A robot's upper arm is an aluminium tube, 48.3 mm outside with a 2.5 mm wall, that has to be joined to a joint housing at each end. The housing offers a flat pad, 50 mm square, with four M4 threads on a 57 mm circle at 45° to its sides. The tube's end stands 2 mm off the pad, wires pass through its bore, and the joint must carry 210 N m of bending at the motor's peak. Both ends use the same part, 120 a year. The arm works outdoors and must come apart at the pads for service.

Welding would soften the tube and pull it out of line, so I bond it into a socket that bolts to the pad. The socket is milled from 7075, with bore and outline cut in one clamping.

It is 34 mm long. The tube enters 32 mm, with a 0.1 mm glue gap all round, and rests on a 2 mm lip that has the tube's own 43.3 mm bore, so the wires meet no step at the tube's end. At 210 N m the tube presses on the bore with about 6M / (d L²) = 25 MPa.

Four 8 mm lobes reach towards the pad's corners and carry long M4 screws. With the bolts 20 mm either side of the middle, each takes about 210 / (4 × 0.020) = 2.6 kN, or 300 MPa. Between the lobes the wall is 2.25 mm. Two radial 4.5 mm holes, 12 mm up, take M4 screws that set the tube's angle and lock it if the bond fails. At a stock length of 6 mm their tips would stand 1.15 mm into the tube's bore and chafe the wires. So I have them cut to 4.5 mm and deburred before they go in. Their tips then end 0.35 mm short of the bore, and still reach 2.15 mm into the tube's wall, three pitches of the thread.

The part in OpenSCAD (millimetres):

```openscad
// Tube socket.

$fn = 180;

TUBE_D = 48.3;
TUBE_WALL = 2.5;
SOCKET_LEN = 34;
CORNERS = [45, 135, 225, 315];
CLEAR = 4.5;  // M4
eps = 0.01;

// A disc with screw lobes blended into it.
module lobed(d, lobe, circle, angles, r) {
    // Rounds the hollow corners, as an end mill leaves them.
    offset(r = -r) offset(r = r) {
        circle(d = d);
        for (a = angles)
            rotate(a) translate([circle / 2, 0]) circle(d = lobe);
    }
}

module bore(d, start, end) {
    translate([0, 0, start]) cylinder(d = d, h = end - start);
}

// A chamfer at the mouth of a milled bore.
module lead_in(d, z, size = 0.5) {
    translate([0, 0, z - size])
        cylinder(r1 = d / 2, r2 = d / 2 + size + eps, h = size + eps);
}

// Clock the bonded sockets and lock them to the tube; cut from 6, to stay out of its bore
module tube_screws(grip = 2.45) {
    for (a = [0, 180])
        rotate(a) translate([53 / 2 - grip, 0, 12])
            rotate([0, 90, 0]) cylinder(d = CLEAR, h = grip + eps);
}

module socket_screws() {
    for (a = CORNERS)
        rotate(a) translate([57 / 2, 0, -eps])
            cylinder(d = CLEAR, h = SOCKET_LEN + 2 * eps);
}

difference() {
    linear_extrude(SOCKET_LEN) lobed(53, 8, 57, CORNERS, 5.5);
    bore(TUBE_D + 0.2, 2, SOCKET_LEN + eps);
    bore(TUBE_D - 2 * TUBE_WALL, -eps, 2 + eps);
    lead_in(TUBE_D + 0.2, SOCKET_LEN);
    socket_screws();
    tube_screws();
}
```
